In a 200 A DC breaker, steel links swing a live contact arm. The carrier joins the two and insulates the arm. Millimetres from its pivot, contacts closed: X toward the contacts, Y off the panel.

- Turns in 8.25 holes of two steel plates, 1.5 thick, inner faces 30 apart.
- The arm, 6 thick, turns on a pin 4×16 on the same axis, −4.5° to +3° against the carrier. Its top edge lies at Y −9.5 as far as X 26, then rises at 45°. At −4.5° a ledge on its tail, from X −5.5 to −10.5, stops against the carrier at Y 1.5.
- A spring 5.8 wide stands on the arm at X 22 and presses up at Y −1, with 54 N closed and 75 N in rebound.
- Two links, 6.1 apart, hold a 4 mm rivet at (14.8, −2.6) and push with 94 N (54 × 22 / 12.7).
- Opening takes 36° and ends against a 5 mm bar at (22.8, 21.3).
- Make 50,000 a year.

Bakelite insulates, and as a thermoset it does not melt near the arc. The carrier is compression moulded along its pivot, parted at mid-width. A side core forms the arm's slot and the spring's pocket, which open toward the panel.

The body is 12 mm wide. Beside the slot this leaves cheeks of about 2.6 mm, which guide the arm and screen it from the links.

At the rivet the body is cut back to a 5.8 mm web, so each link has 0.15 mm of play. The slot's roof stays at Y −8, which leaves 3.3 mm of solid web under the rivet's hole.

The slot's front flank is tilted by 3°, so the arm lands flat on it in rebound.

The 8 mm journals reach 0.5 mm through the plates, and a thicker barrel between them keeps the carrier central. The pin's bore tapers from 4.5 to about 4.2 mm at the slot, so its cores draw out.

The part in CadQuery (millimetres):

```python
"""Carrier. About its pivot. It insulates the arm from links and frame."""

import math

import cadquery as cq


def turn(point, angle):
    x, y = point
    c, s = math.cos(math.radians(angle)), math.sin(math.radians(angle))
    return x * c - y * s, x * s + y * c


DRAFT = 0.6
ARM_T = 6
ARM_TOP = -9.5
ARM_RISE = 26
TAIL_STOP = 1.5
CRANK = turn((15, 0), -10)
ARM_LIFT = 3
PLATE_T = 1.5
CRADLE_T = 2.5
SIDE_PLAY = 0.15
PLAY = 0.15
FRAME_IN = 15
LEVER_OUT = 14.8
PIN_D = 4
JOURNAL_D = 8
UPPER_GAP = CRADLE_T + 2 * SIDE_PLAY
LOWER_GAP = UPPER_GAP + 2 * (PLATE_T + SIDE_PLAY)
SPRING_SEAT = (22, -1)
CARRIER_STOP = (31, 1.3)
SPRINGS = {"contact": (1, 5.8, 5, 11.5, SPRING_SEAT[1] - ARM_TOP)}


def outline(level, corners):
    """A closed wire at a level through corners (x, y, radius of this corner)."""
    wire = cq.Workplane("XY", origin=(0, 0, level))
    before, after = corners[-1:] + corners[:-1], corners[1:] + corners[:1]
    for i, (corner, last, following) in enumerate(zip(corners, before, after)):
        point, radius = cq.Vector(*corner[:2]), corner[2]
        back = (cq.Vector(*last[:2]) - point).normalized()
        ahead = (cq.Vector(*following[:2]) - point).normalized()
        half = back.getAngle(ahead) / 2
        reach = radius / math.tan(half)
        start, end = point + back * reach, point + ahead * reach
        middle = point + (back + ahead).normalized() * (radius / math.sin(half) - radius)
        wire = wire.lineTo(start.x, start.y) if i else wire.moveTo(start.x, start.y)
        wire = wire.threePointArc(middle, end)
    return wire.close()


def carrier_slot():
    """The room for arm and contact spring, open toward -Y. When the carrier stops, the arm flies on against its spring and lands flat on the flank."""
    front, roof = SPRING_SEAT[0] + 3.5, ARM_TOP + 1.5
    flank = [turn((ARM_RISE + run, ARM_TOP + run), ARM_LIFT) for run in (14, 1)]
    room = (
        cq.Workplane("XY")
        .polyline([(-20, -25), (40, -25), *flank, (front, roof), (7.4, roof), (6.4, roof + 1), (6, 10), (-6, 10),
                   (-6.3, TAIL_STOP), (-20, TAIL_STOP)])
        .close()
        .extrude(ARM_T, both=True)
    )
    sides = cq.Workplane("ZX", origin=(0, -25, 0)).rect(ARM_T + 1, 100).extrude(35, taper=DRAFT)
    pocket = (
        cq.Workplane("ZX", origin=(SPRING_SEAT[0], ARM_TOP, 0))
        .circle((SPRINGS["contact"][1] + 0.5) / 2)
        .extrude(SPRINGS["contact"][4], taper=DRAFT)
    )
    return room.intersect(sides).union(pocket)


web, (x, y), (nose, top) = LOWER_GAP / 2 - SIDE_PLAY, CRANK, (CARRIER_STOP[0] + 2, CARRIER_STOP[1])
journal_end = FRAME_IN + PLATE_T + 0.5

profile = outline(0, [(2.5, 5.5, 3), (-9, 5.5, 2), (-9, TAIL_STOP - 0.5, 0.5), (-6, TAIL_STOP - 0.5, 1), (-4.5, -5, 4),
                      (2, -6.5, 3), (8, -13, 3), (26, -13, 3), (nose, -5, 2), (nose, top, 0.8), (5.6, top, 0.8)])
relief = outline(6, [(x + 4.3, y - 4.3, 4), (x + 4.3, 8, 1), (x - 9, 8, 1), (x - 9, y + 5.5, 3), (x - 3, y - 4.3, 4)])

boss = cq.Workplane("XY").circle((JOURNAL_D + 2) / 2).extrude(LEVER_OUT, taper=DRAFT)
journal = cq.Workplane("XY").circle(JOURNAL_D / 2).extrude(journal_end).faces(">Z").edges().chamfer(0.5)
bore = (
    cq.Workplane("XY", origin=(0, 0, journal_end))
    .circle((PIN_D + PLAY + 0.35) / 2)
    .extrude(-journal_end, taper=DRAFT)
)
crank_hole = cq.Workplane("XY", origin=(x, y, -1)).circle((PIN_D + PLAY) / 2).extrude(10)

carrier = (
    profile.extrude(6, taper=DRAFT)
    .union(boss)
    .union(journal)
    .cut(relief.extrude(web - 6, taper=DRAFT))
    .cut(bore)
    .cut(crank_hole)
    .mirror("XY", union=True)
    .cut(carrier_slot())
)

result = carrier
```
